A 1,140 rpm motor must drive a countershaft at about 1,900, 1,430, 960 or 720 rpm, by shifting one XPZ belt by hand. Heights count from the underside of the motor's mounting plate. The countershaft's pulley has pitch diameters of 60, 71, 87 and 98 mm at 25, 39, 53 and 67 mm; it stands 116 mm away, and the motor can slide 13 mm in and 4 mm out. The motor's 14 mm shaft, with a 5 mm key, ends at 27 mm; the plate's opening is 32 mm wide, and screw heads from 51 mm radius outward reach up to 16 mm. Torque peaks at 3.75 N m when the drive slips. We build 120 a year.

The speeds and the mating steps give pitch diameters of 100, 89, 73 and 62 mm. Each pair adds up to 160 mm, so the belt length needed varies by only about 3 mm, and a small shift of the motor tightens it on every step.

The pulley is turned from aluminium 6061-T6, which keeps the overhung weight low. Groove angles are 38° on the two large steps and 34° on the small ones, to suit the belt's bend.

The steps begin at 18 mm, 2 mm above the screw heads. Below them a 28 mm hub goes down into the plate's opening to reach the shaft. At the peak the key carries 3,750 / 7 = 536 N; over 15 x 2 mm that is 18 N/mm², which aluminium bears. An M5 set screw in the hub, a quarter turn from the key, holds the pulley in height.

CAD program (FreeCAD, mm):

```python
"""Motor pulley."""

import math
import FreeCAD as App
import Part
from FreeCAD import Vector

Y, Z = Vector(0, 1, 0), Vector(0, 0, 1)
PULLEY_KEY = (5, 20, 3, 2.3)
PLATE_Z = 1850
MOTOR_STEPS, COUNTER_STEPS, STEP_H, PULLEY_Z = (100, 89, 73, 62), (60, 71, 87, 98), 14, 1868  # XPZ pitch diameters; the countershaft turns at about 1900, 1430, 960, 720 rpm
MOTOR_SHAFT_D = 14
PULLEY_SCREW_Z = 12
PULLEY_TOP = PULLEY_Z - PLATE_Z + len(COUNTER_STEPS) * STEP_H


def tan(a):
    return math.tan(math.radians(a))


def turned(points):
    """A profile (r, z) revolved about the z axis."""
    corners = [Vector(r, 0, z) for r, z in points]
    face = Part.Face(Part.makePolygon(corners + corners[:1]))
    return face.revolve(Vector(0, 0, 0), Z, 360)


def eased_bore(d, zs):
    return turned([(0, zs[0]), (d / 2 + 0.5, zs[0]), (d / 2, zs[0] + 0.5), (d / 2, zs[1] - 0.5), (d / 2 + 0.5, zs[1]), (0, zs[1])])


def keyed_bore(d, key, zs):
    keyway = Part.makeBox(d / 2 + key[3], key[0], zs[1] - zs[0], Vector(0, -key[0] / 2, zs[0]))
    return eased_bore(d, zs).fuse(keyway)


def belt_section(d, angle, depths):
    """Corners of an SPZ groove or belt: 8.5 wide at the pitch diameter d, from 2 above it down to each depth."""
    return [(d / 2 + r, s * (4.25 + r * tan(angle / 2))) for s in (-1, 1) for r in depths[::-s]]


def pulley(steps):
    z0 = PULLEY_Z - PLATE_Z
    grooves = []
    for k, d in enumerate(steps):
        section = belt_section(d, 38 if d > 80 else 34, (2, -9))
        for r, z in ((d / 2 + 2, -STEP_H / 2), *section, (d / 2 + 2, STEP_H / 2)):
            grooves.append((r, z0 + (k + 0.5) * STEP_H + z))
    return turned([(0, 3), (13.5, 3), (14, 3.5), (14, z0), *grooves, (0, PULLEY_TOP)])


part = pulley(MOTOR_STEPS)
part = part.cut(keyed_bore(MOTOR_SHAFT_D, PULLEY_KEY, (3, PULLEY_TOP)))
part = part.cut(Part.makeCylinder(5 / 2, 15, Vector(0, 0, PULLEY_SCREW_Z), Y))

result = part.removeSplitter()
Part.show(result)
```
